- Houses the small circuit of a nozzle height sensor on the flank of a laser cutting head. The signal is about 5 MHz, and motor leads run close by.
- Board: 36 x 23 x 1.6 mm, its corners rounded to 3 mm radius, with two screw holes in opposite corners, 14.5 x 7.5 mm from its centre. Solder ends stand out below it, within 10 mm of the centre.
- Two M8 x 1 sockets with 4 mm of thread, one at each short end, in line.
- The flank has four M3 threads at 36 x 31 mm; a flat lid closes the outside.
- Spatter, fume and metal dust surround it, and it moves with the head, so it should be small.
- Must be earthed, by a lead whose lug lies under one of the lid's screws; the cutting head itself is anodised.
- 20 a year.

Screening decides the material: a closed metal box keeps motor noise off a 5 MHz signal, and a plastic one would not. At 20 a year I mill it from 6061, which also gives walls thick enough for threads.

The outside is 44 x 39 x 25 mm. The pocket leaves 0.7 mm round the board, which rests on a ledge 8 mm above the base. Under its middle a sump, 22 x 22 mm and 3 mm deep, keeps the solder ends off the metal. Two M2 threads hold the board.

The end walls are 3.3 mm thick and tapped M8 x 1 at 19 mm height, above the board, so wires drop straight to it.

Four 3.4 mm holes run through the full height beside the pocket. One set of long screws then holds lid and case on the head. The case is left bare, because an anodised layer would insulate the earth contact.

The model, in CadQuery:

```python
"""Preamplifier case."""

import cadquery as cq

PREAMP = (44, 39, 25)
PREAMP_HOLES = (36, 31)
PREAMP_LEDGE = 8
PREAMP_SUMP = 3
PREAMP_PORT_Z = 19
BOARD = (36, 23, 1.6)
BOARD_HOLES = [(-14.5, -7.5), (14.5, 7.5)]
CLEARANCE = {2: 2.4, 2.5: 2.9, 3: 3.4, 4: 4.5, 5: 5.5, 6: 6.6}


def pad(x, y, z0, z1, radius):
    """A block with rounded upright edges, centred on the z axis, from z0 to z1."""
    return (
        cq.Workplane("XY", origin=(0, 0, z0))
        .rect(x, y)
        .extrude(z1 - z0)
        .edges("|Z")
        .fillet(radius)
    )


length, width, height = PREAMP
ports = (
    cq.Workplane("YZ", origin=(0, 0, PREAMP_PORT_Z))
    .circle(8 / 2)
    .extrude(length / 2, both=True)
)
case = (
    pad(length, width, 0, height, 2)
    .cut(pad(BOARD[0] + 2 * 0.7, BOARD[1] + 2 * 0.7, PREAMP_LEDGE, height, 3.5))
    .cut(pad(22, 22, PREAMP_LEDGE - PREAMP_SUMP, PREAMP_LEDGE, 3.5))
    .cut(ports)
)
case = (
    case.faces(">Z")
    .workplane(origin=(0, 0, height))
    .rect(*PREAMP_HOLES, forConstruction=True)
    .vertices()
    .hole(CLEARANCE[3])
)
case = (
    case.faces(">Z")
    .workplane(origin=(0, 0, height))
    .pushPoints(BOARD_HOLES)
    .hole(2)
)

result = case
```
